Two posts hold up the rear half of the shuttle's roof, one each side; the same piece fits both. 100 a year.

Datum: the cart's middle and the road. The foot stands in a round socket of 33 mm bore at 400 mm from the middle, from z 490 to 600, and is pinned by an M8 bolt running fore and aft at z 512. It is put in from above, through a 36 mm hole in the body shell at z 701. The top lies against the outer face of the roof rail, 642.5 from the middle, with an M8 bolt across the cart at z 1,691. Stay below z 1,720.

A fire extinguisher hangs on one post by M6 screws, fore and aft, at z 1,420 and 1,500. At the top, allow 480 N down over a hump with 140 N sideways. Riders will hold on to it.

The foot stands further in than the roof rail, so the post has to crank outward. One bent tube does this without a weld.

The socket's bore suggests 32 mm outside. With a 2 mm wall the section is 1.33 cm³. The sideways push acts 1,091 mm above the socket and gives 115 MPa. The weight, 258 mm out of line, adds 93. Together that is 208 MPa. A rider's pull, taken as 300 N at z 1,200, is 600 mm above the socket and adds 135. All at once that makes 343 MPa, within the 355 of S355 but with little to spare. The share that the roof passes on to its other legs is left out.

From z 490 the tube runs straight up to a bend at 1,010, so it slides through the shell's hole. It then slants outward to 1,350 and rises upright along the rail. Both bends have a 96 mm radius, three diameters, so one tool makes them. The top ends 20 mm above its bolt.

All holes are drilled in a jig after bending: 8.5 mm at the foot, 9 at the rail, and 6.6 for the extinguisher. Both posts have the latter, which keeps one part for two sides.

The model, in FreeCAD:

```python
"""Roof support."""

import math

import FreeCAD as App
import Part
from FreeCAD import Vector

ROOF_TUBE = (20, 40, 1.5)
UPPER_MEMBER = (2790, 560)
SOCKET = (38, 2.5)
SOCKET_BOLT = 22
SUPPORT_Y = 400
SUPPORT_X = UPPER_MEMBER[0] - 20 - SOCKET[0] / 2
SUPPORT_Z = 490
PILLAR = (50, 25, 2)
PILLAR_Y = 655
ROOF_X = 1935
ROOF_Z = 1624
ROOF_RAKE = 1.9
ROOF_RAIL_Y = PILLAR_Y - PILLAR[1] / 2 - ROOF_TUBE[0] / 2
ROOF_RAIL_H = 40
EXTINGUISHER_Z = (1420, 1500)
HOOP = (32, 2)
X = Vector(1, 0, 0)
Y = Vector(0, 1, 0)


def sin(a):
    return math.sin(math.radians(a))


def tan(a):
    return math.tan(math.radians(a))


def rounded_path(corners, radius):
    """Lines and arcs through the corners, each rounded by the radius."""
    edges = []
    end = corners[0]
    for before, p, after in zip(corners, corners[1:], corners[2:]):
        a, b = (before - p).normalize(), (after - p).normalize()
        half = math.degrees(a.getAngle(b)) / 2
        start = p + a * (radius / tan(half))
        middle = p + (a + b).normalize() * (radius / sin(half) - radius)
        edges.append(Part.makeLine(end, start))
        end = p + b * (radius / tan(half))
        edges.append(Part.Arc(start, middle, end).toShape())
    edges.append(Part.makeLine(end, corners[-1]))
    return Part.Wire(edges)


def holes(d, spots, deep, along):
    return [Part.makeCylinder(d / 2, deep, Vector(*p), along) for p in spots]


def bent(section, path, radius):
    """Tube bent through (x, z) corners; section is (d, wall)."""
    d, wall = section
    corners = [Vector(x, 0, z) for x, z in path]
    heading = corners[1] - corners[0]
    spine = rounded_path(corners, radius)
    outer, inner = (
        spine.makePipeShell([Part.Wire(Part.makeCircle(r, corners[0], heading))], True, False)
        for r in (d / 2, d / 2 - wall)
    )
    return outer.cut(inner)


ROOF = App.Placement(Vector(ROOF_X, 0, ROOF_Z), App.Rotation(Y, -ROOF_RAKE))
HOOP_R = 96


def on_roof_rail(x, z):
    """Where an upright member through (x, z) crosses the roof rail's middle."""
    rail = ROOF.multVec(Vector(0, 0, ROOF_RAIL_H))
    return x, rail.z + (x - rail.x) * tan(ROOF_RAKE)


SUPPORT_TOP = on_roof_rail(SUPPORT_X, SUPPORT_Z)
SUPPORT_OUT = ROOF_RAIL_Y + ROOF_TUBE[0] / 2 + HOOP[0] / 2
SUPPORT_PATH = [(SUPPORT_Y, SUPPORT_Z), (SUPPORT_Y, 1010), (SUPPORT_OUT, 1350), (SUPPORT_OUT, SUPPORT_TOP[1] + 20)]

part = bent(HOOP, SUPPORT_PATH, HOOP_R)
part = part.cut(
    holes(8.5, [(SUPPORT_Y, -20, SUPPORT_Z + SOCKET_BOLT)], 40, Y)
    + holes(9, [(SUPPORT_OUT - 20, 0, SUPPORT_TOP[1])], 40, X)
    + holes(6.6, [(SUPPORT_OUT, -20, z) for z in EXTINGUISHER_Z], 40, Y)
)

result = part
Part.show(result)
```
